The upright frame closes the thin end of a tote robot and passes its weight to a caster. In mm from the floor, the middle and the frame's inner face:

- Two bed beams end on the inner face, 226 to either side, with M6 threads at heights 33 and 54.
- The caster turns about an axis 5 outside the inner face and 10 to the right. It sweeps a radius of 42, up to height 55. Its bracket has a foot 40 wide, height 66 to 88, that passes below the frame, and a leg on the outer face up to 120. It pushes up with 500 N.
- A rail, 268 long and 12 wide, lies on the inner face at height 205 and carries 200 N. Beyond each end stands an M4 stop, 138.5 from the middle. The chain drive that slides on this rail passes within 1 of the inner face.
- A circuit board (130 x 90), a radio (110 x 70) and a cover go on the outside.
- So do a lamp bracket (M4, 34 to either side at height 262), a skirt (M4, 70 and 170 to either side at height 37) and three light sensors, each on two M3 threads 25.4 apart. One sensor looks in through the plate, 88 to the right at height 258; two look past its edges, 290 to either side at height 124.
- Cables pass through a grommet in a 19 hole, 207 to the left at height 34.
- Room: 290 to either side, up to height 288. Below 62, rollers pass 235 from the middle.
- 500 a year.

Most of what this frame does is hold things flat in one plane, so it is a single 8 mm 6061 plate. It is laser-cut, and the mill then drills and countersinks it.

The caster decides the lower edge. A notch 92 mm wide and up to height 60 lets it swivel. Above that, a narrower notch ends at height 88, where the plate stands on the bracket's foot. The 500 N so pass through the edge, at 500 / (40 x 8) = 1.6 MPa, and the bracket's screws only keep it from tipping.

Below height 66 the plate is 468 mm wide, which leaves 1 mm to the rollers. Above, it widens to 568 for board, radio and cover.

Twelve windows save weight. Behind the rail, none enters the band from height 194 to 216. Threads for rail and board are cut straight into the plate.

CAD program (build123d, mm):

```python
"""End frame. x runs from the middle to the left, as seen from outside, and y up from the floor; z = 0 is the outer face, z = PLATE the inner one."""

from functools import cache
from build123d import *

SIDES = (-1, 1)
CLEAR = {3: 3.4, 4: 4.5, 5: 5.5, 6: 6.6, 8: 9}
SINK_D = 2.24
PLATE = 8
FLOOR = 14
END_TOP = 280
END_Y = 284
BEAM_Y = 218
BEAM_T = 16
BEAM_SCREW_Z = (33, 54)
BEAM_OUT = BEAM_Y + BEAM_T
HARNESS_Y = 207
HARNESS_Z = 34
HARNESS_HOLE = 19
CASTER_H = 66
CASTER_Y = -10  # to the right, where it clears the chain drive at any swivel
PAD_W = 40
PAD_T = 22
PAD_SCREWS = [(CASTER_Y + y, CASTER_H + z) for y in (-12, 12) for z in (31, 46)]
CHAIN_Z = 205
RAIL12_SCREWS = (-125, -100, -25, 25, 100, 125)
CARRIER_STOP_Y = 138.5
THIN_Z = (62, 288)
THIN_SCREW_Z = (156, 251)
THIN_BLOCK_Y = 272
THIN_BLOCK_PITCH = 16
THIN_FACE_SCREWS = [(s * 262, 117) for s in SIDES]
BRACKET_SCREW_Y = 34
BRACKET_SCREW_H = 262
SKIRT_SCREWS = [(y, 37) for y in (-170, -70, 70, 170)]
EYE_PITCH = 25.4
EYE_LENS = 12
PRESENCE = (-100, 258)
OVERHANG_Y, OVERHANG_Z = 278, 124  # these sensors' beams pass EYE_LENS further out, 6 outside the plate's edges
RADIO_AT, RADIO = (-150, 175), (110, 70, 24)
BOARD_RIM = 5
CONTROL_AT = (150, 175)
CONTROL = (130, 90)


def corners(w, h, x=0, y=0):
    return [(x + i * w / 2, y + k * h / 2) for i in SIDES for k in SIDES]


def facing(point, way):
    return Location(Plane(point, z_dir=way))


def above(points, z):
    return [facing((x, y, z), (0, 0, 1)) for x, y in points]


def shape(points, r=0):
    """A polygon with rounded corners; a third number is that corner's own radius."""
    with BuildSketch() as sketch:
        with BuildLine():
            Polyline(*[p[:2] for p in points], close=True)
        make_face()
        for p in points:
            if radius := p[2] if len(p) > 2 else r:
                fillet(sketch.vertices().sort_by_distance((*p[:2], 0))[0], radius)
    face = sketch.face()
    return face if face.normal_at().Z > 0 else -face


def both_sides(points):
    """The +x half of an outline, from the bottom up, and its mirror image."""
    return [*points, *[(-p[0], *p[1:]) for p in reversed(points)]]


def window(x0, x1, y0, y1, r=8):
    return shape([(x0, y0), (x1, y0), (x1, y1), (x0, y1)], r)


def section(profile):
    """The half section (r, z) of a round piece."""
    return Plane.XZ * shape(profile)


@cache
def cutter(profile):
    with BuildPart() as tool:
        revolve(section([(0, 0), *profile, (0, profile[-1][1])]), Axis.Z)
    return tool.part


def holes(d, depth, places, *profile):
    """Plain holes, or stepped ones along the profile (r, z)."""
    tool = cutter(profile or ((d / 2, 0), (d / 2, -depth)))
    with Locations(*places):
        add(tool, mode=Mode.SUBTRACT)


def clear(d, depth, places):
    holes(CLEAR[d], depth, places)


def sunk(d, depth, places):
    r, head = CLEAR[d] / 2, SINK_D * d / 2
    holes(d, depth, places, (head, 0), (r, r - head), (r, -depth))


def unit_holes(size):
    w, h, _ = size
    return [(s * (w / 2 - 8), 0) if w > h else (0, s * (h / 2 - 8)) for s in SIDES]


def board_holes(size, at=(0, 0)):
    return corners(size[0] - 2 * BOARD_RIM, size[1] - 2 * BOARD_RIM, *at)


def eye_holes(y, z):
    return [(y, z + s * EYE_PITCH / 2) for s in SIDES]


BEAM_SCREWS = [(s * (BEAM_Y + BEAM_T / 2), z) for s in SIDES for z in BEAM_SCREW_Z]
RAIL_SCREWS = [(y, CHAIN_Z) for y in RAIL12_SCREWS]
STOP_SCREWS = [(s * CARRIER_STOP_Y, CHAIN_Z) for s in SIDES]
RADIO_SCREWS = [(RADIO_AT[0] + u, RADIO_AT[1] + v) for u, v in unit_holes(RADIO)]
THIN_BLOCK_SCREWS = [(s * THIN_BLOCK_Y, z + k * THIN_BLOCK_PITCH / 2) for s in SIDES for z in THIN_SCREW_Z for k in SIDES]

arch, seat, half = CASTER_H - 6, CASTER_H + PAD_T, PAD_W / 2 + 5
notch = [(CASTER_Y - y, *rest) for y, *rest in both_sides([(46, FLOOR), (46, arch, 6), (half, arch, 4), (half, seat, 4)])]
with BuildPart() as part:
    extrude(shape(both_sides([(BEAM_OUT, FLOOR), (BEAM_OUT, THIN_Z[0] + 4, 8), (END_Y, THIN_Z[0] + 4), (END_Y, END_TOP)]) + notch, 2), PLATE)
    for y0, y1, z0, z1 in ((-90, 78, 124, 192), (98, 202, 72, 194), (-190, -110, 72, 194), (-254, -206, 78, 268), (218, 254, 78, 268), (-196, -112, 216, 268), (48, 202, 220, 268), (-74, 38, 216, 252), (80, 160, 24, 62), (-160, -80, 24, 62), (34, 88, 76, 112), (-100, -54, 76, 112)):
        extrude(window(y0, y1, z0, z1), PLATE, mode=Mode.SUBTRACT)
    clear(6, PLATE, above(BEAM_SCREWS, PLATE))
    holes(3, PLATE, above(RAIL_SCREWS + board_holes(CONTROL, CONTROL_AT) + eye_holes(*PRESENCE) + [p for s in SIDES for p in eye_holes(s * OVERHANG_Y, OVERHANG_Z)], PLATE))
    holes(4, PLATE, above(STOP_SCREWS + SKIRT_SCREWS + THIN_FACE_SCREWS, PLATE))
    sunk(4, PLATE, above(THIN_BLOCK_SCREWS + RADIO_SCREWS + [(s * BRACKET_SCREW_Y, BRACKET_SCREW_H) for s in SIDES], PLATE))
    holes(HARNESS_HOLE, PLATE, above([(HARNESS_Y, HARNESS_Z)], PLATE))
    holes(12, PLATE, above([(PRESENCE[0] + EYE_LENS, PRESENCE[1])], PLATE))
    sunk(5, PLATE, above(PAD_SCREWS, PLATE))

result = part.part
```
